This plate hangs a swivelling drive unit from a vehicle's welded chassis. Datum: the swivel axis; y points rearward.
- Chassis: side walls at x ±175.5, a cross wall at y −92.5.
- Below: a slewing ring, 120 outside, with eight M5 threads on a 105 circle, the first at 22.5°. It must sit true to the axis.
- A gear 82 across, already on the ring, passes up through the plate.
- On top: two motor drivers, M4 at x ±112, y −70 and 30; an encoder bracket, M4 at x ±10 and 4 mm dowels at x ±21, all at y 91; a lift bracket, M5 at x −67, y ±7.
- Underneath: two rubber stops, M6 from above at x ±94.7, y −15.9. Their screw heads must not stand up.
- Load: 320 N of drive force at the floor, 243 below the ring.
- 200 a year.

The drive force tilts the ring with 320 × 0.243 = 78 N m. Shared by eight screws on a 105 circle, that is about 370 N on the worst one. An 8 mm S235 plate carries this, welds to the chassis, and is thick enough to tap M4 and M5 directly.

The outline is laser cut. It reaches y 55 at the walls, and only a tongue goes on to y 103 under the encoder bracket.

The ring's seat is 120 H7 and 2 deep, which leaves 6 under the screw heads, with a 0.5 lead-in. It is milled after welding, because the heat would pull a finished seat out of true. The ring's screw holes and the encoder's dowel holes are made in the same set-up, so the gear centres follow the seat.

The middle hole is 84, 1 mm clear of the gear all round. The stops' screws are countersunk. Two windows of 48 × 72 lie partly under the drivers.

The model, in build123d:

```python
"""Swivel plate. The ring's seat and the dowel holes are cut in one set-up, after welding.

The origin lies 470 ahead of the swivel axis, which stands at y = SWIVEL_Y; z = 0 is the underside, where the ring sits.
"""

import math
from build123d import *

WALL = 2.5
THICK = 8
CLEAR = {3: 3.4, 4: 4.5, 5: 5.5, 6: 6.6, 8: 9}
HALF = 178
INNER = HALF - WALL
TALL_Y = 375
SWIVEL_Y = 470
RING_D = 120
RING_PCD = (65, 105)
RING_SEAT = 2
GEAR_WAY = 84
STOP_R = 96
POST_D = 12
BUFFER_D = 20
SWIVEL_RANGE = 90
BUFFER_TURN = SWIVEL_RANGE + 2 * math.degrees(math.asin((POST_D + BUFFER_D) / 4 / STOP_R))
BUFFERS = [(s * STOP_R * math.sin(math.radians(BUFFER_TURN)), SWIVEL_Y + STOP_R * math.cos(math.radians(BUFFER_TURN))) for s in (-1, 1)]
ENCODER_BOLTS = [(-10, 561), (10, 561)]
ENCODER_DOWEL_D = 4
ENCODER_DOWELS = [(-21, 561), (21, 561)]
DRIVER, DRIVER_SCREWS = (112, 450), [(0, -50), (0, 50)]
LIFT_BOLTS = [(-67, SWIVEL_Y + y) for y in (-7, 7)]
UP = (0, 0, 1)
RIGHT = (1, 0, 0)
REAR = (0, 1, 0)
PLANES, WAYS, CUT = {"x": Plane.YZ, "y": Plane.XZ, "z": Plane.XY}, {"x": RIGHT, "y": REAR, "z": UP}, Mode.SUBTRACT


def circle_of(pcd, count, start=0):
    return [(pcd / 2 * math.cos(a), pcd / 2 * math.sin(a)) for a in (math.radians(start + k * 360 / count) for k in range(count))]


def about(centre, points):
    return [(centre[0] + u, centre[1] + v) for u, v in points]


def mirrored(half):
    """The right half of an outline, completed by its left half."""
    return half + [(-c[0], *c[1:]) for c in reversed(half)]


def rect(us, vs, radius=0):
    return [(us[0], vs[0], radius), (us[1], vs[0], radius), (us[1], vs[1], radius), (us[0], vs[1], radius)]


def pm(half, centre=0):
    return centre - half, centre + half


def outline(corners):
    """A sketch through corners (u, v) or (u, v, radius)."""
    with BuildSketch() as s:
        Polygon(*[c[:2] for c in corners], align=None)
        for u, v, radius in (c for c in corners if len(c) > 2 and c[2]):
            fillet(s.vertices().sort_by_distance((u, v, 0))[0], radius)
    return s.sketch


def push(axis, sketch, span, mode=Mode.ADD):
    """Extrudes a sketch over span along an axis. Its u and v are (y, z), (x, z) or (x, y)."""
    extrude(sketch.moved(Location(Vector(WAYS[axis]) * min(span)) * PLANES[axis].location), abs(span[1] - span[0]), dir=WAYS[axis], mode=mode)


def prism(axis, corners, span, mode=Mode.ADD):
    push(axis, outline(corners), span, mode)


def rounds(axis, points, d, span, mode=Mode.ADD):
    with BuildSketch() as s, Locations(*points):
        Circle(d / 2)
    push(axis, s.sketch, span, mode)


def holes(axis, points, d, span):
    rounds(axis, points, d, span, CUT)


def countersunk(points, d, top, thickness):
    """Seats for ISO 10642 heads."""
    holes("z", points, CLEAR[d], (top - thickness, top))
    with Locations(*[(u, v, top) for u, v in points]):
        Cone(0.12 * d, 1.12 * d, d, align=(Align.CENTER, Align.CENTER, Align.MAX), mode=CUT)


DRIVER_BOLTS = [q for x in pm(DRIVER[0]) for q in about((x, DRIVER[1]), DRIVER_SCREWS)]
seated = True

span = (0, THICK)
with BuildPart() as p:
    prism("z", mirrored([(INNER, TALL_Y + WALL), (INNER, 525), (60, 530, 20), (30, 573, 8)]), span)
    holes("z", [(0, SWIVEL_Y)], GEAR_WAY, span)
    for x in pm(136):
        prism("z", rect(pm(24, x), pm(36, DRIVER[1]), 12), span, CUT)
    countersunk(BUFFERS, 6, THICK, THICK)
    holes("z", ENCODER_BOLTS + DRIVER_BOLTS, 4, span)
    holes("z", LIFT_BOLTS, 5, span)
    if seated:
        holes("z", [(0, SWIVEL_Y)], RING_D, (0, RING_SEAT))
        with Locations((0, SWIVEL_Y, 0)):
            Cone(RING_D / 2 + 0.5, RING_D / 2, 0.5, align=(Align.CENTER, Align.CENTER, Align.MIN), mode=CUT)
        holes("z", about((0, SWIVEL_Y), circle_of(RING_PCD[1], 8, 22.5)), CLEAR[5], span)
        holes("z", ENCODER_DOWELS, ENCODER_DOWEL_D, span)

result = p.part
```
